Two moulded ASA shells of a floating drone's hull meet edge to edge, through the middle of a bulge that holds two cameras. This part closes and carries that joint from inside. Section in the joint plane, as radius from the ring's centre and depth below the seam, mm:

- Shells' inner face: ellipse, half axes 73.8 x 63.8, centred at (300, 0). The bulge adds a flat from (382.2, 14.9) to (350.4, 63.9), curving tangent into the ellipse at (373.7, 2) and (311, 63).
- Lips on both side walls stand up to 1.6 off them and end 6 above the seam. They start 14 below it on the inner wall, but only 2 below on the outer, where the bulge cuts them off.
- A hatch frame's legs, bonded to the walls and with their inner faces 1.6 off them, start 6.2 above the seam; the part must join them to the shells.
- Lens holes of 17 mm, centred 23 each side of the joint.
- Load: a 900 N tow, all across this joint.
- Salt damp; 2,000 a year.

The strap is a 1.5 mm strip that follows the inside of both shells, bulge included. It is 22 mm wide, so each shell gets 11 mm of bond and 3.5 mm stays free to the lens holes. Along some 200 mm of section the adhesive sees 900 / (200 x 11) = 0.4 MPa.

ASA matches the shells, so one adhesive suits both and they expand alike. Moulding gives this double curve repeatably.

Near the seam the shells' lips are in the way. The strap steps 1.6 mm inward there, passes behind them and runs on to 16 mm above the seam. That laps the hatch frame's legs by almost 10 mm and ties the upper half of the ring to the lower.

Outer and inner faces lean away from the middle of the width, so the mould parts there and both halves release. The bond gap therefore opens slightly toward the edges.

CAD program (CadQuery, mm):

```python
"""Pod strap, built upside down: x is the radius from the ring's centre, z the depth below the seam.

pod_flank works with z up; pod_arch turns its curves over.
"""

import math
import cadquery as cq

RING_R, RING_W, RING_H = 300, 75, 65  # centre line; half width and half height of the section
BLEND_SINK = 0.12
WALL = 1.2
DRAFT = math.tan(math.radians(0.6))
FLARE = math.tan(math.radians(1))  # lean of the strap's outer faces; half as much again in the pod
GLUE = 0.1  # bond line
JOINT_W = 22
JOINT_T = 1.5
JOINT_TOP = 16
POD_AT, POD_TILT, POD_ROOT, POD_SHOULDER = (368, -40.5), 33, 50, (5.5, 4.5)
POD_CROWN, POD_SKIRT, POD_FULL = (-30, 30, 54), (-37.5, 52, 80), 2.8  # top, bottom and half length of its flat crown, and of where it dies into the ring; how full these ovals are
WINDOW_SEAT = 0.8


def polar(radius, angle, z=0):
    return cq.Vector(radius * math.cos(math.radians(angle)), radius * math.sin(math.radians(angle)), z)


POD = cq.Plane.XY(origin=(POD_AT[0], 0, POD_AT[1])).rotated((0, 90 + POD_TILT, 0))


def azimuth(vector):
    return math.degrees(math.atan2(vector.y, vector.x))


def ring_gap(point, inset):
    """Negative inside the ring's skin; and the way out of it."""
    out, w, h = polar(1, azimuth(point)), RING_W - inset, RING_H - inset
    across = point.dot(out) - RING_R
    return math.hypot(across / w, point.z / h) - 1, (out * (across / w**2) + cq.Vector(0, 0, point.z / h**2)).normalized()


def oval(size, angle, shrink, lean=0):
    """A point of the pod's plan; lean narrows it away from the butt joint."""
    (top, bottom, half), (x, y, _) = size, polar(1, angle).toTuple()
    reach = (abs(x) ** POD_FULL + abs(y) ** POD_FULL) ** (-1 / POD_FULL)
    along = (half - shrink) * y * reach
    return cq.Vector((top + bottom) / 2 + ((bottom - top) / 2 - shrink - lean * along) * x * reach, along, 0)


def pod_flank(angle, inset):
    """The curve that leaves the pod's crown level, and lands tangent on the ring's skin. The room inside has draft toward the butt joint."""
    depth, lean = (inset + WINDOW_SEAT, DRAFT) if inset else (0, 0)
    edge = oval(POD_CROWN, angle, 0.4 * depth, 1.5 * lean)
    crown = POD.toWorldCoords(edge - cq.Vector(0, 0, depth + edge.y * lean))
    skirt, axis = POD.toWorldCoords(oval(POD_SKIRT, angle, 1.75 * inset, 3 * lean)), POD.zDir
    for _ in range(40):
        gap, normal = ring_gap(skirt, inset + BLEND_SINK)
        skirt = skirt - axis * (gap * RING_H)
    chord = skirt - crown
    leave, land = ((chord - n * chord.dot(n)).normalized() for n in (axis, normal))
    return [crown, crown + leave * (POD_SHOULDER[0] + POD_SHOULDER[1] * leave.y**2 - 0.6 * depth), skirt - land * (chord.Length / 3), skirt]


def strap_arch(inset, lean, foot):
    """The ring's section above that height, drafted both ways from the joint."""
    sections = [
        cq.Workplane("XZ", origin=(RING_R, 0, 0))
        .workplane(offset=y)
        .ellipse(RING_W - inset - lean * abs(y), RING_H - inset - lean * abs(y))
        .val()
        for y in (-JOINT_W / 2, 0, JOINT_W / 2)
    ]
    above = (
        cq.Workplane("YZ")
        .polyline([(-JOINT_W, foot + lean * JOINT_W), (0, foot), (JOINT_W, foot + lean * JOINT_W), (JOINT_W, RING_H), (-JOINT_W, RING_H)])
        .close()
        .extrude(RING_R + RING_W)
    )
    return cq.Workplane(obj=cq.Solid.makeLoft(sections, True)).intersect(above)


def pod_arch(inset, lean):
    """The pod's section, likewise."""
    root = POD.toWorldCoords((0, 0, -POD_ROOT))
    sections = []
    for y in (-JOINT_W / 2, 0, JOINT_W / 2):
        brow, chin = ([(p.x, -p.z) for p in pod_flank(angle, inset + lean * abs(y))] for angle in (180, 0))
        sections.append(
            cq.Workplane("XZ")
            .workplane(offset=y)
            .bezier(brow)
            .lineTo(root.x, -root.z)
            .lineTo(*chin[-1])
            .bezier(chin[::-1])
            .close()
            .val()
        )
    return cq.Workplane(obj=cq.Solid.makeLoft(sections, True))


pod = True

skin, ends = WALL + GLUE, WALL + 2 * GLUE + JOINT_T
strap = strap_arch(skin, FLARE, 15).union(strap_arch(ends, FLARE, -JOINT_TOP))
if pod:
    strap = strap.union(pod_arch(skin, 1.5 * FLARE)).cut(pod_arch(skin + JOINT_T, -DRAFT))
strap = strap.cut(strap_arch(skin + JOINT_T, -DRAFT, 17)).cut(strap_arch(ends + JOINT_T, -DRAFT, -2 * JOINT_TOP))

result = strap
```
